Two of these carry a drone's spray tank from below. Heights are from the tank's underside, y from its middle.

- Tank: plastic, 330 mm wide (y), 174 high, edges rounded to 25 mm; 21.6 kg full, shared by two.
- On one side a sump hangs lower; its wall is 14 mm from this part's middle plane and meets the tank's underside in a 3 mm radius.
- Hung from two bars with inner faces at y = ±168; M5 bolts through them at height 179. A tray lies above, at 189.
- The front also carries units on M4 press-in studs (4 mm holes) at heights 32, 116 and 136. Others hang beneath, on studs at y = −120 and −40.
- Landings at 1 m/s with the tank full; pesticide, hosing.
- The tank comes out for cleaning.
- 300 a year.

A U-shaped strap fits between tank and bars: 330 mm inside, 336 outside, exactly the space there is. That fixes the thickness at 3 mm. The width is 25 mm, which leaves 1.5 mm to the sump's wall. A square upper edge would still cut 0.4 mm into the radius at the top of that wall. So both upper edges of the floor have a 1.5 mm chamfer, since the same strap serves on either side of the sump. The chamfers are 300 mm long, which takes them past the tank's flat and stops them short of the bends. Its ends stop 1 mm under the tray, and taking out the two M5 bolts frees the strap from its bars.

All stud holes are laser cut and the chamfers milled in the flat, then two bends of 3 mm inside radius finish the part. 5052-H32 takes those bends and doesn't mind the spray.

At rest each strap carries 106 N. The tank's rounded edges leave 280 mm of flat to stand on it. As a simple beam, 106 × (330 / 4 − 280 / 8) = 5.0 N·m bends the floor to 134 MPa, and to about 150 at the stud hole nearest the middle; the chamfers lift these to about 144 and 163. Yield is near 190. The tank's stiff side walls stand close to the bends and should take much of this, but landings add to it, so a drop test has to confirm the 3 mm.

The model, in build123d:

```python
"""Tank strap. z runs up from the ground; the tank's underside, from which the brief counts heights, is at z = 120."""

from build123d import *

CLEAR = {3: 3.4, 4: 4.5, 5: 5.5, 6: 6.6, 10: 10.2, 12: 12.5}      # clearance holes
BAR = 20
BAR_TOP = 309
STRAP_T = 3
SHEET_R = 3
TANK_W = 330
TANK_BOTTOM = 120
STRAP_W = 25
FLOOR_CHAMFER, FLOOR_CHAMFER_L = 1.5, 300                   # clears the radius at the sump's wall, and stops short of the bends
STRAP_BOLT_Z = BAR_TOP - BAR / 2
STRAP_STUDS = (152, 236, 256)
FLOOR_Y, FLOOR_STUDS = -80, (-40, 40)                       # under one strap hangs the tank's tap, under the other the height radar
FRONT = -TANK_W / 2 - STRAP_T                               # the straps' front face
DOWN = (0, 0, -1)
LOW = (Align.CENTER, Align.CENTER, Align.MIN)


def peg(at, along, d, length, mode=Mode.ADD):
    with Locations(Plane(origin=at, z_dir=along)):
        Cylinder(d / 2, length, align=LOW, mode=mode)


def hole(at, along, d, depth):
    peg(at, along, d, depth, Mode.SUBTRACT)


def holes(points, z, d, depth, along=DOWN):
    for x, y in points:
        hole((x, y, z), along, d, depth)


def channel(width, bottom, top, thick):
    """A U of sheet, by its outside sizes."""
    with BuildSketch() as section:
        for wall, mode in ((0, Mode.ADD), (thick, Mode.SUBTRACT)):
            with Locations((0, top)):
                RectangleRounded(width - 2 * wall, 2 * (top - bottom - wall), SHEET_R + thick - wall, mode=mode)
        with Locations((0, top)):
            Rectangle(2 * width, 2 * top, align=(Align.CENTER, Align.MIN), mode=Mode.SUBTRACT)
    return section.sketch


STRAP_TOP = BAR_TOP - 1

with BuildPart() as strap:
    extrude(Plane.YZ * channel(TANK_W + 2 * STRAP_T, TANK_BOTTOM - STRAP_T, STRAP_TOP, STRAP_T), STRAP_W / 2, both=True)
    with Locations((-STRAP_W / 2, 0, TANK_BOTTOM), (STRAP_W / 2, 0, TANK_BOTTOM)):         # a square bar on edge cuts each chamfer
        Box(FLOOR_CHAMFER * 2 ** 0.5, FLOOR_CHAMFER_L, FLOOR_CHAMFER * 2 ** 0.5, rotation=(0, 45, 0), mode=Mode.SUBTRACT)
    hole((0, FRONT, STRAP_BOLT_Z), (0, 1, 0), CLEAR[5], -2 * FRONT)
    for z in STRAP_STUDS:
        hole((0, FRONT, z), (0, 1, 0), 4, STRAP_T)
    holes([(0, FLOOR_Y + y) for y in FLOOR_STUDS], TANK_BOTTOM, 4, STRAP_T)

result = strap.part
```
